On the right armrest of our wire bonder the operator moves a mouse 42 mm any way from the centre, to aim the work. This part is the surface it glides on, and also the stop for the rod under the mouse.

Datum: the centre of the glide plane. The painted plastic cover has a round seat for the part, 191 mm across, with its floor 3.2 mm below the datum and a 58 mm hole in the middle. Through that comes the 6 mm rod, which swings about a ball 36 mm below the datum. It moves the table by a second ball, 11 mm above the first. The cover's M4 screws pass through 5.5 mm holes, so it can sit 0.75 mm off centre.

The table needs 7 mm of travel in every direction. Pins stop it at 7 mm in x and in y, but let it go 9.9 mm diagonally, which would tilt the rod by 42°. Its joints bear 37°. But the mouse rides on a third ball, 66 mm above the first, which slides up the rod as it tilts, and the key in that ball meets the end of its groove after 12.5 mm, at 32.8°. The hand rests on the mouse all day, in a dry room. Make it for 300 machines a year.

The hole matters most, since its edge has to catch the rod before the joints suffer. At 7 mm of table travel the rod's axis is 7 x 36/11 = 22.9 mm off centre at the glide plane. Half the tilted rod adds 3/cos 32.5° = 3.6 mm, 26.5 mm in all. A 53.2 mm hole has a radius of 26.6 mm, so if it is truly centred it frees the full travel and stops the rod just beyond it, diagonally too. The cover's 58 mm hole stays out of reach, and its paint is spared.

Phenolic laminate is hard and smooth enough for a mouse that slides on it all day and a steel rod that knocks on its edge. It comes as flat sheet, so the pad is simply routed from 3.2 mm stock, which brings its top to the glide plane.

The outside is 190 mm, with 0.5 mm of room all round in the seat, where the pad is bonded. With the cover's 0.75 mm, that could put the hole 1.25 mm off centre, and it has only 0.1 mm to spare: fitted by eye, its edge could stop the table at 6.7 mm instead of 7. A wider hole would not do: at 32.8°, where the key would take the knock, the rod reaches only 36 x tan 32.8° + 3/cos 32.8° = 26.8 mm. The edge must lie between 26.5 and 26.8 mm from the centre all round, so the hole stays at 53.2 mm and the fitting centres it within 0.1 mm. The pad is bonded with 0.5 mm shims round it. Then, before the cover's screws are tightened, a flanged plug that closely fits the hole and 30 mm of the rod is slid down the rod into the hole. Pressed flat on the pad, it holds the rod upright and the cover in its place until the screws are tight. It is needed again whenever the cover has been off.

The model, in FreeCAD:

```python
"""Mouse pad."""

import FreeCAD as App
import Part
from FreeCAD import Vector

PAD_D = 190
PAD_T = 3.2
PAD_HOLE = 53.2

pad = Part.makeCylinder(PAD_D / 2, PAD_T, Vector(0, 0, -PAD_T))
pad = pad.cut(Part.makeCylinder(PAD_HOLE / 2, PAD_T, Vector(0, 0, -PAD_T)))  # its edge stops the mouse rod, so it is centred on the upright rod within 0.1 when fitted

result = pad
Part.show(result)
```
